Each of a toy robot's two drive wheels needs a soft tread, 400,000 a year in all, with a rolling radius of 28 mm. It goes over a plastic rim of 25.3 mm radius, between an inner flange of 26.4 mm radius and an outer cap of 26.9 mm radius, 7.8 mm apart. The rim has ten equal splines along its width, each 1.6 mm wide and 0.8 mm high. The wheel carries about 1 N and drives on smooth floors and thin rugs; when a child turns a wheel by hand, up to 0.18 N m passes through the tread before the drive's clutch slips. It is fitted by hand from the outer side, without glue.

Friction on the rim alone would depend on how tightly the tyre is stretched, so slots over the splines carry the torque. At 0.18 N m each spline presses with 0.7 N on about 6 mm², or 0.11 MPa, which is little for a soft TPE.

The bore is therefore only 0.04 mm smaller in radius than the rim, which keeps the tyre snug and easy to push on by hand. Flange and cap hold it sideways.

The tread has 70 cross grooves, about 1 mm wide and 0.55 mm deep, for grip on rugs. Each spline slot lies under a rib, between two grooves, and about 1.2 mm of material remains between slot and groove. The edges are bevelled by 0.8 mm.

TPE is injection moulded like the plastic pieces and needs no curing. The mould parts at the middle of the tread, and the grooves run straight across, so both halves draw freely.

The model, in build123d:

```python
"""Tyre. z runs outward along the axle, from the robot's middle."""

import functools
import math
from build123d import *

DRAFT = 0.6                                    # degrees, on the slots for the splines
SLOPE = math.tan(math.radians(DRAFT))
AXLE_Z = 28
TYRE_R, TYRE_Z, TYRE_RIBS, TYRE_GROOVE = AXLE_Z, (35.3, 43.1), 70, (0.9, 0.55)
TYRE_GRIP, SPLINES, SPLINE_W, SPLINE_H = 0.04, 10, 1.6, 0.8      # splines on the rim carry the torque
RIM_R = 25.3


def rib(xs, ys, zs, pull=1):
    """A box that holds its size at the first value along the pull (0, 1, 2 for x, y, z), drafted to the second."""
    spans, ends = [xs, ys, zs], []
    a, b = (k for k in range(3) if k != pull)
    for level in spans[pull]:
        more, corners = SLOPE * abs(level - spans[pull][0]), []
        for i, j in ((0, 0), (1, 0), (1, 1), (0, 1)):
            corner = {pull: level, a: sorted(spans[a])[i] + more * (2 * i - 1), b: sorted(spans[b])[j] + more * (2 * j - 1)}
            corners.append([corner[k] for k in range(3)])
        ends.append(Wire.make_polygon(corners))
    return Solid.make_loft(ends, ruled=True)


def turned(points):
    """A solid of revolution about z from (radius, z) corners."""
    return Solid.revolve(Face(Wire.make_polygon([(r, 0, z) for r, z in points])), 360, Axis.Z)


def splines(more=0.0):
    spline = rib((RIM_R - 0.5, RIM_R + SPLINE_H + more), (-SPLINE_W / 2 - more, SPLINE_W / 2 + more), (TYRE_Z[1], TYRE_Z[0]), 2)
    return [spline.rotate(Axis.Z, 360 * k / SPLINES) for k in range(SPLINES)]


@functools.cache
def make_tyre():
    inner, outer = TYRE_Z
    with BuildPart() as tyre:
        add(turned([(RIM_R - TYRE_GRIP, inner), (TYRE_R - 0.8, inner), (TYRE_R, inner + 0.8), (TYRE_R, outer - 0.8), (TYRE_R - 0.8, outer), (RIM_R - TYRE_GRIP, outer)]))
        with BuildSketch(Plane.XY.offset(inner)):
            with PolarLocations(TYRE_R, TYRE_RIBS, 180 / TYRE_RIBS):
                Trapezoid(TYRE_GROOVE[0] + 0.5, 2 * TYRE_GROOVE[1], 72, rotation=90)
        extrude(amount=outer - inner, mode=Mode.SUBTRACT)
        add(splines(0.05), mode=Mode.SUBTRACT)
    return tyre.part


result = make_tyre()
```
